Two pump rotors turn against each other without touching; a pair of gears keeps them in step. This is the gear on the motor-driven shaft.

Positions run outward along the shaft from the end of its bearing; mm.

- Shaft: 22 across, ending at 18, with a 6 x 6 key from 2 to 16, sunk 3.5. A cap 33 across clamps the gear against the bearing's inner ring, which is 33.6 outside.
- A retainer with a 45 hole surrounds the shaft from 0 to 4.
- Mating gear: 80 away, 40 teeth, module 2, 20°, teeth thinned by 0.04, from 5 to 20. It carries an oil slinger that sweeps past this gear's face at 20.
- Ratio exactly 1:1, opposite ways. The lobes have 0.18 between them, and backlash must stay well within that.
- 18 N m peak, 3,480 rpm, in splashed oil, for two years without a break.
- 1,500 a year.

Accuracy that lasts decides this gear, not strength. The peak force is 18 / 0.04 = 450 N, and on 14 mm wide teeth that bends the root with about 450 / (14 x 2 x 0.39) = 41 MPa. Wear is worse, because it would add backlash and use up the lobes' gap. So I take 16MnCr5, hob it, case-harden it, and then grind bore, faces and flanks, since hardening distorts them.

The teeth match the mate: 40 of module 2, which puts the pitch circle at 80 mm. They too are thinned by 0.04 mm, so the pair has 0.08 mm of backlash against the 0.18 mm gap.

A hub 33 mm across and 5 mm long passes through the retainer and presses only on the bearing's inner ring. The teeth run from 5 to 19 mm, 1 mm clear of both retainer and slinger. The shaft ends 1 mm inside the gear, so the cap clamps the gear itself. The keyway lies under a tooth; its corners are rounded 0.5 mm for hardening.

The model, in CadQuery:

```python
"""Drive gear. Keyed on its shaft, with the keyway under a tooth."""

import math
import cadquery as cq

KEY_W = 6
KEYWAY_H = 2.8
CENTRES = 80
STUB_D = 22
MODULE = 2
TEETH = 40
BACKLASH = 0.08
GEAR_HUB = 5
GEAR_W = 14
PRESSURE_ANGLE = math.radians(20)
BASE_CIRCLE_R = CENTRES / 2 * math.cos(PRESSURE_ANGLE)
HALF_TOOTH = (math.pi * MODULE - BACKLASH) / (2 * CENTRES) + math.tan(PRESSURE_ANGLE) - PRESSURE_ANGLE  # as an angle on the base circle
GEAR_L, GEAR_FILLET, KEYWAY_R = GEAR_HUB + GEAR_W, 1, 0.5  # hardened gears have round inside corners
CAP_D = 33


def polar(r, angle):
    return r * math.cos(angle), r * math.sin(angle)


def gear_teeth(length):
    base, root, tip = BASE_CIRCLE_R, CENTRES / 2 - 1.25 * MODULE, CENTRES / 2 + MODULE
    pitch = 2 * math.pi / TEETH

    def flank(r, side, middle):
        slope = math.acos(min(base / r, 1))
        half = HALF_TOOTH - math.tan(slope) + slope
        return polar(r, middle + side * half)

    radii = [base + (tip - base) * (i / 4) ** 1.5 for i in range(5)]
    outline = cq.Workplane("XY", origin=(0, 0, GEAR_HUB)).moveTo(*flank(root, -1, 0))
    for i in range(TEETH):
        middle = i * pitch
        outline = (
            outline.lineTo(*flank(base, -1, middle))
            .spline([flank(r, -1, middle) for r in radii[1:]], includeCurrent=True)
            .threePointArc(polar(tip, middle), flank(tip, 1, middle))
            .spline([flank(r, 1, middle) for r in radii[-2::-1]], includeCurrent=True)
            .lineTo(*flank(root, 1, middle))
            .threePointArc(polar(root, middle + pitch / 2), flank(root, -1, middle + pitch))
        )
    return outline.close().extrude(length - GEAR_HUB)


def keyway(length, r):
    height = STUB_D / 2 + KEYWAY_H
    return (
        cq.Workplane("XY")
        .center(0, height / 2)
        .rect(KEY_W, height)
        .extrude(length)
        .edges("|Z")
        .fillet(r)
    )


hub = cq.Workplane("XY").circle(CAP_D / 2).extrude(GEAR_HUB)
bore = cq.Workplane("XY").circle(STUB_D / 2).extrude(GEAR_L)

gear = (
    gear_teeth(GEAR_L)
    .union(hub)
    .edges(cq.selectors.NearestToPointSelector((0, 0, GEAR_HUB)))
    .fillet(GEAR_FILLET)
    .cut(bore)
    .cut(keyway(GEAR_L, KEYWAY_R))
)

result = gear
```
